The connector box behind a robot arm's base has a service opening in its back, closed by a flat lid. This part seals the joint.

- Opening: 120 by 96 mm, corners of 8 mm radius. Lid: 160 by 136 mm, corners of 8 mm radius. Both are centred on one point, the datum.
- Four M4 screws at 142 by 118 mm about the datum pull the lid on. Each passes a steel spacer ring, 12 mm across, which holds lid and box 2 mm apart. The screws go through open nuts into the box, and thread locker seals their threads.
- The joint must keep out dust and splash water to IP54, at 0 to 40 °C.
- Both faces are powder-coated sheet, not machined.
- The lid comes off for battery changes, and the seal is used again.
- Nothing may stick out past the lid.
- 300 a year.

The spacers fix the gap at 2 mm, so the seal's thickness sets its squeeze. I take 3 mm sheet, which is pressed by a third however hard the screws are tightened. That needs a soft material. Closed-cell NBR foam follows the unmachined coated faces under light screws, and doesn't soak up water as an open foam would.

The frame fills the lap between opening and lid but for the outermost millimetre, and is 19 mm wide on every side. Its four holes are 12.2 mm, so they drop over the 12 mm spacers and the foam isn't pinched under them. Between each hole and the corner of the opening there remain about 13 mm of foam, and that is where the seal runs.

The outline is 158 by 134 mm with corners of 7 mm radius, 1 mm inside the lid's edge all round. In a frame as large as the lid, the squeezed foam bulges a few tenths of a millimetre past that edge. The smaller outline still leaves 1.9 mm of foam outside each hole. The frame can sit up to 1.3 mm off centre, because the spacers' 6.4 mm bores are loose on the M4 screws, and that is more than the 1 mm allows. So it must be centred by eye under the lid, to half a millimetre, before the screws are tightened; the other half is for the bulge.

It is cut from flat sheet on a knife plotter, not by laser: burnt NBR gives off hydrogen cyanide, and the PVC that is often blended into such foam gives off hydrogen chloride. At 300 a year the plotter saves a cutting die, and the piece is one closed ring without a joint that could leak.

The part in build123d (millimetres):

```python
"""Lid gasket."""

from build123d import *

BASE = Location()


def grid(place, span):
    return [place * Pos(i * span[0] / 2, j * span[1] / 2) for i in (-1, 1) for j in (-1, 1)]


GASKET_SHEET = 3  # soft closed-cell NBR sponge, ASTM D1056 2B1
GASKET_SPACER = (6.4, 12, 2)  # steel rings, which let the screws squeeze a gasket by a third
HATCH, LID, LID_SCREW_SPAN = (120, 96), (160, 136), (142, 118)
GASKET_INSET = 1  # from the lid's edge, so that the squeezed foam doesn't bulge past it


def spots(span, d):
    return [(place.position.X, place.position.Y, d) for place in grid(BASE, span)]


size = [side - 2 * GASKET_INSET for side in LID]
corner = 8 - GASKET_INSET
thickness = GASKET_SHEET
holes = spots(LID_SCREW_SPAN, GASKET_SPACER[1] + 0.2)
window = HATCH

with BuildPart() as part:
    with BuildSketch():
        RectangleRounded(*size, corner)
        if window:
            RectangleRounded(*window, 8, mode=Mode.SUBTRACT)
        for x, y, d in holes:
            with Locations((x, y)):
                Circle(d / 2, mode=Mode.SUBTRACT)
    extrude(amount=thickness)

result = part.part
```
